- Carries a 30 kg vacuum pump behind a machine. The machine is 680 mm deep without the shelf and must pass a 900 mm doorway, so the shelf has to come off.
- Datum: a point on the top edge of the rear sill's back face, 355 mm from the machine's left end, seen from the front. The sill is 40 mm high.
- The sill takes four M8 bolts, 18 mm below its top, at 70 and 210 mm to each side.
- The pump stands on four rubber mounts, 15 mm high with M8 threads, 300 x 160 mm apart. Their undersides are level with the sill's top. Their centre is 20 mm to the right and 115 mm back.
- The pump reaches 203 mm to the left and 310 mm to the right; its base is 188 mm deep.
- Caster pedals swing underneath, 61 mm below the sill's top.
- Indoors, with some oil drips. 30 a year.

Everything hangs on one row of bolts, so the shelf is a tray whose front lip is also its mounting flange. It measures 630 x 230 mm, enough to lie under the whole pump.

Pump and shelf weigh about 36 kg, and 353 N x 115 mm = 41 N·m. The lip pivots on its lower edge, 12 mm below the bolts, so each of the four pulls with 41 / (4 x 0.012) = 0.85 kN, which is little for M8. Spread along the 610 mm lip, less its holes, the same moment bends 4 mm sheet to about 27 MPa.

The lips are 30 mm deep. The other three stiffen the sheet under the vibrating pump, and all stay 31 mm above the pedals.

It is S235, laser-cut, folded and powder-coated. The bolt holes start only 5.5 mm from the bend and would be pulled oval by folding, so all holes are drilled afterwards, at 9 mm.

The part in CadQuery (millimetres):

```python
"""Pump shelf: x to the right, y to the back, z up, from the middle of its top face, 115 mm behind the datum.
BASE_Z, SILL_Z and SHELF_BOLT_Z are heights from the floor."""

import cadquery as cq

UP = (0, 0, 1)
SIDES = (-1, 1)
CLEAR = {3: 3.4, 4: 4.5, 5: 5.5, 6: 6.6, 8: 9, 12: 12.5}
TUBE = 40
BASE_Z = 90
TOWER_X = 670
SILL_Z = BASE_Z + TUBE
BAY_W = TOWER_X - TUBE
SHELF_DEPTH, SHELF_LIP, SHELF_T = 230, 30, 4
SHELF_BOLTS = (-210, -70, 70, 210)
SHELF_BOLT_Z = 112
PUMP_FEET = (300, 160)
PUMP_FEET_X = 20


def flange(edge, out, length, lip, t):
    """A lip folded toward -z, inner radius t, on a sheet that lies under z = 0; edge is the middle of its outer corner."""
    plane = cq.Plane(origin=edge, xDir=out, normal=cq.Vector(out).cross(cq.Vector(UP)))
    return (
        cq.Workplane(plane)
        .moveTo(-2.5 * t, 0)
        .lineTo(-2 * t, 0)
        .tangentArcPoint((0, -2 * t), relative=False)
        .lineTo(0, -lip)
        .lineTo(-t, -lip)
        .lineTo(-t, -2 * t)
        .tangentArcPoint((-2 * t, -t), relative=False)
        .lineTo(-2.5 * t, -t)
        .close()
        .extrude(length / 2, both=True)
    )


def tray(w, h, t, lip):
    """A sheet with its face on z = 0 and its edges folded back."""
    relief = 2.5 * t
    body = cq.Workplane("XY").rect(w - 2 * relief, h - 2 * relief).extrude(-t)
    for side in SIDES:
        body = body.union(flange((0, side * h / 2, 0), (0, side, 0), w - 2 * relief, lip, t))
        body = body.union(flange((side * w / 2, 0, 0), (side, 0, 0), h - 2 * relief, lip, t))
    return body


shelf_bolts = (
    cq.Workplane("XZ", origin=(0, -SHELF_DEPTH / 2, SHELF_BOLT_Z - SILL_Z))
    .pushPoints([(x, 0) for x in SHELF_BOLTS])
    .circle(CLEAR[8] / 2)
    .extrude(-SHELF_T)
)
pump_feet = (
    cq.Workplane("XY", origin=(PUMP_FEET_X, 0, 0))
    .rarray(*PUMP_FEET, 2, 2)
    .circle(CLEAR[8] / 2)
    .extrude(SHELF_LIP, both=True)
)

result = tray(BAY_W, SHELF_DEPTH, SHELF_T, SHELF_LIP).cut(shelf_bolts).cut(pump_feet)
```
